On each side of a printer's arm, one of these parts ties the arm to its shaft and sets the distance to the bearing. Datum: shaft axis and the arm's middle plane, mm.
- The shaft is 8 across, ground.
- The arm's outer face is 10 from the middle plane. Three M3 screws enter it at radius 13.5, at 60°, 180° and 300° from the arm's direction.
- The 608 bearing's inner face is at 40. Its inner ring is 12.5 across, and the outer ring must not be touched. A screw in the shaft's end presses the inner ring toward the arm.
- On one side of each arm a 1 mm vane lies under the screw heads; its centre hole is 12.3.
- Rods pass from 22 outward, as close as 10 to the shaft's axis.
- On the vane's side the arm's return spring, 11 across, passes from 18.5 outward, as close as 7.5 to the shaft's axis.
- The arm must stand square to the shaft. Bearing load 70 N.
- Yearly need: 1,200.

Squareness rules here, so the hub is turned from 6061 bar with a reamed 8 mm bore, and its flange is faced true to the sleeve. The bolt holes follow in a jig.

The flange is 34 mm across and 3 mm thick. That gives the M3 heads a full seat at radius 13.5 and spreads the clamping over the arm's face. With heads and vane the stack ends 17 mm from the middle plane, 5 mm short of the rods and 1.5 mm short of the spring.

The sleeve fills the 30 mm from arm to bearing, so no separate spacer is needed and the end screw clamps the whole stack. It is 12 mm across: it passes through the vane, bears on the 12.5 mm inner ring alone, and leaves 4 mm to the nearest rod and 1.5 mm to the spring. Its wall is 2 mm. Chamfers of 0.4 mm at both ends of the bore help it on to the shaft. Anodising is masked where the size counts.

CAD program (OpenSCAD, mm):

```openscad
// Wheel hub. z = 0 is the arm's outer face, 10 from its middle plane; z points to the bearing and x along the arm.

$fn = 96;

PLATE = 4;
WHEEL_T = 12;
HUB_BOLT_R = 13.5;
HUB_BOLTS = [60, 180, 300];
HUB_D = 34;
HUB_FLANGE = 3;
HUB_SLEEVE_D = 12;
ARM_FACE = WHEEL_T / 2 + PLATE;
SHAFT_D = 8;
BRACKET_IN = 36;
BRACKET_T = 12;
SEAT_DEEP = 8.5;
SHIM = 0.5;  // two shims locate one bearing of each shoulder, and the other floats by as much
BRACKET_OUT = BRACKET_IN + BRACKET_T;
BEARING_IN = BRACKET_OUT - SEAT_DEEP + SHIM;
HUB_L = BEARING_IN - ARM_FACE;
CLEAR_M3 = 3.4;
LEAD = 0.4;  // lead-in chamfers and broken edges
eps = 0.01;

r = HUB_D / 2;
sleeve = HUB_SLEEVE_D / 2;
bore = SHAFT_D / 2;

module hub() {
    difference() {
        rotate_extrude()
            polygon([
                [bore + LEAD, 0],
                [r, 0],
                [r, HUB_FLANGE - LEAD],
                [r - LEAD, HUB_FLANGE],
                [sleeve, HUB_FLANGE],
                [sleeve, HUB_L - LEAD],
                [sleeve - LEAD, HUB_L],
                [bore + LEAD, HUB_L],
                [bore, HUB_L - LEAD],
                [bore, LEAD]
            ]);

        for (a = HUB_BOLTS)
            rotate([0, 0, a])
                translate([HUB_BOLT_R, 0, -eps])
                    cylinder(d = CLEAR_M3, h = HUB_FLANGE + 2 * eps);
    }
}

hub();
```
